Two of these close the ends of the robot's battery and squeeze its cells together. Measure from the face against the cells, the tray's floor and the middle of the width.

- Cells: 361 mm wide, up to 205 mm high. Allow 6 kN of push as they swell.
- Seven M8 tie rods, across/up: ±187/45, ±187/175, 0/150, ±123/211.5.
- Hold-down: M8 threads under the tray, 33 mm out and ±170 across. The stack's length may put the plate 2 mm off either way.
- On top, at 250 mm: a cover and the electronics on M6 studs, 33 mm out and ±70 across.
- Outer face: contactors and a battery manager on M4 screws at 38 and 122 up, at 0 and ±100 across; a fuse on M4 at 28 and 124 across, 179 up.
- Battery leads pass at ±32 across, 215 up, in 20 mm grommets.

The tray is 411 mm wide inside. We use 80 a year.

One bent channel can press the cells, stand on the tray and carry what sits above. I make it from 4.8 mm S235, laser-cut, bent twice, tapped and powder coated. It is 406 mm wide and 250 mm high, with 55 mm flanges pointing away from the cells.

The flanges keep it from bowing. Even without the middle rod, 6 kN over 374 mm gives 6,000 x 374 / 8 = 280 Nm, and about 35 MPa in the channel as a whole. The web between the flanges works harder. The cells press on it with 6,000 / (361 x 205) = 0.081 N/mm², and over 245 mm of height that gives 0.081 x 245² / 8 = 610 Nmm on each mm of width, or about 160 MPa in this sheet. S235 yields at 235 MPa, so it holds, but a thinner sheet has little to spare. Without the middle rod the web would also bulge by about 2 mm.

The lower flange is the foot. Its 13 x 9 mm slots take up the 2 mm of error either way. Above them, 20 mm holes in the top flange let a driver through to the screws. Two M6 threads in the top take the electronics' mounts.

The same blank holds the tie rods' 9 mm holes, two grommet holes and eight M4 threads. Both plates are cut alike, so either fits either end.

The part in FreeCAD (millimetres):

```python
"""End plate. Clamps the cells and carries the switchgear; the holes in its top let a driver reach its foot."""

import FreeCAD as App
import Part
from FreeCAD import Vector

T1 = 1
T5 = 4.76
PLATE_BEND = 5.5
CLEAR = {3: 3.4, 4: 4.5, 5: 5.5, 6: 6.6, 8: 9, 10: 11, 12: 13.5, 16: 17.5, 20: 20.5, 22: 22.5}  # ISO 273 and panel holes
GROMMET_HOLE = 20
RAIL_X = 331
RAIL_BOLT = 170
CELL, CELL_ROW, CELLS, TERMINAL, TERMINAL_HIGH = (72, 174, 204), 93.5, 8, 61.5, 3
PAD_SET = 2.2
CELL_PITCH = CELL[0] + PAD_SET
STACK_HALF = (CELLS * CELL_PITCH + PAD_SET) / 2
POLE_Z = T1 + CELL[2] + TERMINAL_HIGH
END_WIDE, END_HIGH, END_FLANGE = 406, 250, 55
SLEEVE = 12
STACK_PLAY = 2
FLANK_RODS = [(s * 2 * CELL_ROW, z) for s in (-1, 1) for z in (45, 175)] + [(0, 150)]  # their sleeves locate both rows
TIE_RODS = FLANK_RODS + [(s * 123, T1 + CELL[2] + SLEEVE / 2 + 0.5) for s in (-1, 1)]  # and these two hold the cells down
LEAD_Z = POLE_Z + 7
GEAR_Z, GEAR_STEP, FUSE_AT = 80, 100, (76, 179)
MOUNT_Y = 70
DRIVER_HOLE = 20
SWITCHGEAR = (98, 66, 62)
FUSE_HOLDER = (110, 36, 24)


def block(inset, radius):
    """The plate's envelope, inset from its back, foot and top, with the two edges at its back rounded."""
    box = Part.makeBox(END_FLANGE, END_WIDE, END_HIGH - 2 * inset, Vector(inset, -END_WIDE / 2, inset))
    bends = [e for e in box.Edges
             if abs(e.CenterOfMass.x - inset) < 1e-6 and abs(e.Length - END_WIDE) < 1e-6]
    return box.makeFillet(radius, bends)


def slot(length, width, x, y):
    """A slot along x through the foot."""
    a, r = (length - width) / 2, width / 2
    p1, p2 = Vector(x - a, y - r, 0), Vector(x + a, y - r, 0)
    p3, p4 = Vector(x + a, y + r, 0), Vector(x - a, y + r, 0)
    wire = Part.Wire([
        Part.LineSegment(p1, p2).toShape(),
        Part.Arc(p2, Vector(x + a + r, y, 0), p3).toShape(),
        Part.LineSegment(p3, p4).toShape(),
        Part.Arc(p4, Vector(x - a - r, y, 0), p1).toShape(),
    ])
    return Part.Face(wire).extrude(Vector(0, 0, T5))


def top_holes(d, points):
    """Holes at (x, y) through the top flange."""
    return [Part.makeCylinder(d / 2, T5, Vector(x, y, END_HIGH - T5)) for x, y in points]


def web_holes(d, points):
    """Holes at (y, z) through the upright web."""
    return [Part.makeCylinder(d / 2, T5, Vector(0, y, z), Vector(1, 0, 0)) for y, z in points]


def ear_holes(length):
    return [s * (length / 2 - 7) for s in (-1, 1)]


GEAR_PLACES = [(k * GEAR_STEP, GEAR_Z) for k in (0, -1, 1)]  # two contactors; the battery manager takes the outer places
GEAR_HOLES = [(u, v + h) for u, v in GEAR_PLACES for h in ear_holes(SWITCHGEAR[0])]
FUSE_HOLES = [(FUSE_AT[0] + h, FUSE_AT[1]) for h in ear_holes(FUSE_HOLDER[0])]
POLE_Y = CELL_ROW - TERMINAL

reach = RAIL_X - STACK_HALF
plate = block(0, PLATE_BEND + T5).cut(block(T5, PLATE_BEND))

holes = [slot(CLEAR[8] + 2 * STACK_PLAY, CLEAR[8], reach, s * RAIL_BOLT) for s in (-1, 1)]
holes += top_holes(DRIVER_HOLE, [(reach, s * RAIL_BOLT) for s in (-1, 1)])
holes += top_holes(6, [(reach, s * MOUNT_Y) for s in (-1, 1)])
holes += web_holes(CLEAR[8], TIE_RODS)
holes += web_holes(GROMMET_HOLE, [(s * POLE_Y, LEAD_Z) for s in (-1, 1)])
holes += web_holes(4, GEAR_HOLES + FUSE_HOLES)

result = plate.cut(holes)
Part.show(result)
```
